An upper-arm cuff has an inner shell, a trough of 2 mm PVC. This second shell doubles its back and top from outside, where the strap band pulls.

- Inner shell's outer face, seen along the arm from the trough's floor: radius 28 mm through 122 degrees, 42 mm straight, radius 25 mm through 31 degrees, 2 mm straight, radius 51 mm through 16 degrees, then a 26 mm flat to the free edge.
- It is 185 mm long; over the 42 mm straight it narrows to 164 mm, at the shoulder end only.
- Rivets: four of 4 mm, 7.5 mm into the last flat, at 18, 60.5, 95.5 and 128 mm from the elbow end. The middle two also hold the band.
- The band pulls with up to 79 N.
- No sharp edge toward the arm or the therapist's hands.
- Ten cuffs a year, indoors.

Only the back and top need doubling, so the shell starts 90 degrees into the trough's first bend and leaves the floor single. It is 2 mm PVC like its neighbour, formed hot from flat sheet; at ten a year no extrusion die pays. Its inner face follows the given radii exactly, so the two nest without a gap.

The lower edge would otherwise be a free, flexible one. It is folded outward into a 17 mm lip, through 105 degrees on a mean radius of 3 mm, which stiffens the edge and turns it away from the arm.

At the top the shell stops 3 mm short of the inner one, so the inner edge alone meets the sleeve. The corners there are rounded by 38 and 26 mm. Four 4.2 mm holes match the rivets. The two that hold the band take about 40 N each, or 40 / (4.2 x 2) = 5 MPa at the hole even if this shell bears it alone. The shell sits 4 mm toward the elbow from its neighbour, and its lip 5 mm toward the shoulder.

Lip and shell are 9 mm out of line at both ends, which would leave four square corners toward the therapist's hands, two on the lip's free edge and two at the fold. In the flat blank the lip's three are rounded by 5 mm, and the shell's own, at the elbow end of the fold, by 3 mm, as it runs onto the bend. The edges of the sheet would be square too, so all of them are broken by 0.5 mm with a scraper before forming; that is bench work, which the program only notes. With both, the shell meets the need for no sharp edge.

CAD program (CadQuery, mm):

```python
"""Upper-arm outer shell.

x runs toward the elbow, along the axis of the tube that carries the cuff; the inner shell's elbow end is at x = -48.
"""

from math import cos, radians, sin
import cadquery as cq

TUBE_D = 12
SHELL = 2
BEAD_R = (TUBE_D + SHELL) / 2  # middle radius of the inner shell's bead, the edge that is curled round the tube
UPPER_FROM, UPPER_TO, UPPER_TOP_FROM, UPPER_OUTER_SHIFT, UPPER_RIVETS, UPPER_STRAP_X = -233, -48, -212, 4, (-176, -66), -126
STUDS = 17.5
RIVET_HOLE = 4.2


def polar(r, angle):
    return r * cos(radians(angle)), r * sin(radians(angle))


def ahead(leg, s=None):
    a, z, heading, length, turn = leg
    s = length if s is None else s
    swing = turn * s / length
    chord = s if not turn else 2 * length / radians(turn) * sin(radians(swing) / 2)
    da, dz = polar(chord, heading + swing / 2)
    return a + da, z + dz, heading + swing


def course(start, *moves):
    """From a point and heading: a number is a straight, a pair is a radius and an angle."""
    legs, here = [], start
    for move in moves:
        length, turn = (move[0] * radians(abs(move[1])), move[1]) if isinstance(move, tuple) else (move, 0)
        legs.append((*here, length, turn))
        here = ahead(legs[-1])
    return legs


def run(legs):
    return sum(leg[3] for leg in legs)


def station(legs, s):
    """Point and heading at s along the course."""
    for leg in legs:
        if s <= leg[3] + 1e-9:
            break
        s -= leg[3]
    return ahead(leg, s)


def stretch(legs, s0, s1):
    """The part of a course from s0 to s1."""
    out, s = [], 0
    for leg in legs:
        low, high = max(s0 - s, 0), min(s1 - s, leg[3])
        if high - low > 1e-6:
            out.append((*ahead(leg, low), high - low, leg[4] * (high - low) / leg[3]))
        s += leg[3]
    return out


def beside(legs, gap):
    """The parallel course on the right: outside the trough."""
    return [(a + gap * sin(radians(h)), z - gap * cos(radians(h)), h, length + gap * radians(turn), turn) for a, z, h, length, turn in legs]


def moves_of(legs):
    return [(length / radians(abs(turn)), turn) if turn else length for *_, length, turn in legs]


def leading_to(legs, *moves):
    """A course that makes these moves and then follows the given one."""
    back = course((*legs[0][:2], legs[0][2] + 180), *[(m[0], -m[1]) if isinstance(m, tuple) else m for m in moves[::-1]])
    a, z, heading = ahead(back[-1])
    return course((a, z, heading - 180), *moves, *moves_of(legs))


def panel(legs, thickness, s0, s1, x0, x1):
    """A formed strip from s0 to s1 along the course and from x0 to x1 along the tube."""
    part = stretch(legs, s0, s1)
    right, left = beside(part, thickness / 2), beside(part, -thickness / 2)
    section = cq.Workplane(cq.Plane((x1, 0, 0), (0, -1, 0), (-1, 0, 0))).moveTo(*right[0][:2])
    for leg in right:
        end = ahead(leg)[:2]
        section = section.threePointArc(ahead(leg, leg[3] / 2)[:2], end) if leg[4] else section.lineTo(*end)
    section = section.lineTo(*ahead(left[-1])[:2])
    for leg in reversed(left):
        end = leg[:2]
        section = section.threePointArc(ahead(leg, leg[3] / 2)[:2], end) if leg[4] else section.lineTo(*end)
    return section.close().extrude(x1 - x0)


def tangent(legs, s, x=0):
    """The plane that touches a strip at s: its x runs along the course, its y along the tube, its normal points into the trough."""
    a, z, h = station(legs, s)
    return cq.Plane((x, -a, z), (0, -cos(radians(h)), sin(radians(h))), (0, sin(radians(h)), cos(radians(h))))


def corner_waste(legs, thickness, s, x, ds, dx, radius):
    """What is trimmed off to round the corner at (s, x); ds and dx point into the strip."""
    middle = s + ds * radius / 3
    plane = tangent(legs, middle, x)
    depth = thickness / 2 + radius / 3
    block = (
        cq.Workplane(plane)
        .moveTo(s - middle + ds * (radius / 2 - 1), dx * (radius / 2 - 1))
        .rect(radius + 2, radius + 2)
        .extrude(depth, both=True)
    )
    kept = (
        cq.Workplane(plane)
        .moveTo(s - middle + ds * radius, dx * radius)
        .circle(radius + 0.1)
        .extrude(depth + 1, both=True)
    )
    return block.cut(kept)


def about(x, half):
    return x - half, x + half


UPPER_SWEEP, UPPER_BACK, UPPER_TOP, UPPER_TOP_RIVET, UPPER_TRIM, LIP, LIP_ANGLE, LIP_SHIFT = 122, 42, 26, 7.5, 3, 17, 75, -5
UPPER = course((BEAD_R, 0, -90), (BEAD_R, -285), 22, (27, UPPER_SWEEP), UPPER_BACK, (24, 31), 2, (50, 16), UPPER_TOP)
UPPER_RUN = beside(UPPER[2:], SHELL)
UPPER_NESTED = stretch(UPPER_RUN, UPPER_RUN[0][3] * (LIP_ANGLE + 15) / UPPER_SWEEP, run(UPPER_RUN) - UPPER_TRIM)
UPPER_OUTER = leading_to(UPPER_NESTED, LIP, (3, LIP_ANGLE - 180), 2)
UPPER_STUD_XS = about(UPPER_STRAP_X, STUDS)
OUTER_FROM, OUTER_TOP_FROM, OUTER_TO = (x + UPPER_OUTER_SHIFT for x in (UPPER_FROM, UPPER_TOP_FROM, UPPER_TO))
LIP_XS, LIP_ROUND, FOLD_ROUND = (UPPER_FROM + LIP_SHIFT, UPPER_TO + LIP_SHIFT), 5, 3  # the shell's corner at the fold runs onto the bend, so its radius is smaller
BACK_FROM, BACK_TO, END = run(UPPER_OUTER[:4]), run(UPPER_OUTER[:5]), run(UPPER_OUTER)

# All edges are broken by 0.5 mm with a scraper in the flat blank; that isn't drawn
shell = (
    panel(UPPER_OUTER, SHELL, 0, LIP - 0.5, *LIP_XS)
    .union(panel(UPPER_OUTER, SHELL, LIP - 0.5, BACK_TO, OUTER_FROM, OUTER_TO))
    .union(panel(UPPER_OUTER, SHELL, BACK_TO, END, OUTER_TOP_FROM, OUTER_TO))
)

# The shell narrows over its straight back
taper = (
    cq.Workplane(tangent(UPPER_OUTER, BACK_FROM))
    .polyline([
        (0, OUTER_FROM),
        (BACK_TO - BACK_FROM, OUTER_TOP_FROM),
        (BACK_TO - BACK_FROM, 2 * OUTER_FROM - OUTER_TOP_FROM),
        (0, 2 * OUTER_FROM - OUTER_TOP_FROM),
    ])
    .close()
    .extrude(SHELL, both=True)
)
shell = shell.cut(taper)

# Corners: (s, x, ds, dx, radius)
for corner in [
    (END, OUTER_TOP_FROM, -1, 1, 38),
    (END, OUTER_TO, -1, -1, 26),
    (0, LIP_XS[0], 1, 1, LIP_ROUND),
    (0, LIP_XS[1], 1, -1, LIP_ROUND),
    (LIP - 0.5, LIP_XS[0], -1, 1, LIP_ROUND),
    (LIP - 0.5, OUTER_TO, 1, -1, FOLD_ROUND),
]:
    shell = shell.cut(corner_waste(UPPER_OUTER, SHELL, *corner))

# Rivet holes
rivets = (
    cq.Workplane(tangent(UPPER_OUTER, run(UPPER_OUTER[:-1]) + UPPER_TOP_RIVET))
    .pushPoints([(0, x) for x in UPPER_RIVETS + UPPER_STUD_XS])
    .circle(RIVET_HOLE / 2)
    .extrude(SHELL / 2 + 0.9, both=True)
)
result = shell.cut(rivets)
```
